- Closes the underside of a mobile robot's body and the lowest part of its sides; 100 a year.
- Datum: underside of the floor plate, and the body's centre. The band may reach 25 mm below the plate.
- The body shells above begin 66 mm up. Their plan is an oval, 474 × 800, with end arcs of R190 and side arcs of R682; the band continues it.
- Through each long side passes a frame block, 284 long, centred, with lower corners of R45. Its lower edge is 8 mm up.
- M4 screws hold it to posts under the plate at (±100, −320), (±140, −20) and (±150, 210).
- Two 50 mm fans at (±56, 324) draw air from below.
- Radars behind the front and rear walls look out through them.
- It comes off for service. Temperature varies by about 20 K either way.

This is one large, shallow dish whose walls must let radar through, so it is plastic. At 100 a year a vacuum-forming tool suits it, and an injection mould of this size doesn't. I form 4 mm ABS, which draws down to about 3 mm.

The floor lies 14 mm under the plate and the rim ends 0.4 mm below the shells, an even seam. The sides have 3° of draft to release from the tool, and the lower edge is rounded to R16 so that the sheet doesn't thin sharply there.

A router cuts the two side notches with 1 mm of room round the frame blocks. They are open at the top, so the band drops straight down for service. Fourteen 10.5 mm holes in two rows let air in near the fans.

The M4 screws sit in 5.5 mm holes. Over the 530 mm between the outer rows, 20 K moves ABS by about 1 mm, which that play takes up.

CAD program (CadQuery, mm):

```python
"""Lower band."""

import math
import cadquery as cq

CLEAR = {3: 3.4, 4: 4.5, 5: 5.5, 6: 6.6, 8: 9, 10: 11}
SEAM = 0.4
BODY_Y = -80  # the body's centre; the places below count y from the robot's origin, and z from the ground
PIVOT_Z = 314
SPACER_L = 284
SPACER_H = 222
SPACER_R = 45
BODY_HALF_W, BODY_HALF_L, BODY_END_R = 237, 400, 190  # an oval of four arcs
BODY_FLAT = 4  # straight between the rolled arcs
BAND_Z = 181
SHELL_Z = 261
BAND_T = 2.95
BAND_R = 16
DRAFT = 3
SPACER_GAP = 1
BAND_POSTS = [(s * x, y) for s in (-1, 1) for x, y in ((100, -400), (140, -100), (150, 130))]
INLETS = [(x, y) for x in range(-60, 61, 20) for y in (228, 248)]


def polar(r, angle, centre=(0, 0)):
    return centre[0] + r * math.cos(math.radians(angle)), centre[1] + r * math.sin(math.radians(angle))


def oval_arcs():
    """Radius and centre of the body's side arcs, the angle at which they end, and the centre of the end arcs."""
    end_y, reach = BODY_HALF_L - BODY_END_R, BODY_HALF_W - BODY_END_R
    between = (reach**2 + end_y**2 - BODY_FLAT**2) / (2 * reach)
    centre_x = reach - between
    return between + BODY_END_R, centre_x, math.degrees(math.atan2(end_y, -centre_x) - math.atan2(BODY_FLAT, between)), end_y


def oval(inset=0, z=0):
    """The body's plan, that far inside its skin."""
    side_r, centre_x, angle, end_y = oval_arcs()
    a, b = polar(side_r - inset, angle, (centre_x, 0)), polar(BODY_END_R - inset, angle, (0, end_y))
    half_w, half_l = BODY_HALF_W - inset, BODY_HALF_L - inset
    return (
        cq.Workplane("XY", origin=(0, 0, z))
        .moveTo(a[0], -a[1])
        .threePointArc((half_w, 0), (a[0], a[1]))
        .lineTo(b[0], b[1])
        .threePointArc((0, half_l), (-b[0], b[1]))
        .lineTo(-a[0], a[1])
        .threePointArc((-half_w, 0), (-a[0], -a[1]))
        .lineTo(-b[0], -b[1])
        .threePointArc((0, -half_l), (b[0], -b[1]))
        .close()
    )


def pan(height, edge_r, wall=0, past=0):
    """A dish with its rim on z = 0 and its rounded floor at that height; with a wall, the room inside it. Its sides draw a little thinner."""
    side = max(wall - 0.15, 0)
    return (
        oval(side - past * math.tan(math.radians(DRAFT)), -past)
        .extrude(height - wall + past, taper=DRAFT)
        .faces(">Z")
        .edges()
        .fillet(edge_r - wall)
    )


def spacer_notch(z):
    """What the frame blocks, here called spacers, take out of an upturned cover that stands at that height."""
    return (
        cq.Workplane("XY")
        .box(2 * (BODY_HALF_W + 10), SPACER_L + 2 * SPACER_GAP, SPACER_H + 2 * SPACER_GAP)
        .edges("|X")
        .fillet(SPACER_R + SPACER_GAP)
        .translate((0, 0, z - PIVOT_Z))
    )


BAND = (SHELL_Z - SEAM - BAND_Z, BAND_R)


def make_lower_band():
    """Drawn as it is formed, floor up."""
    band = pan(*BAND).cut(pan(*BAND, BAND_T, 1)).cut(spacer_notch(SHELL_Z - SEAM))
    for d, holes in ((CLEAR[5], BAND_POSTS), (10.5, INLETS)):
        band = (
            band.faces(">Z")
            .workplane(origin=(0, 0, 0))
            .pushPoints([(x, y - BODY_Y) for x, y in holes])
            .hole(d)
        )
    return band


result = make_lower_band()
```
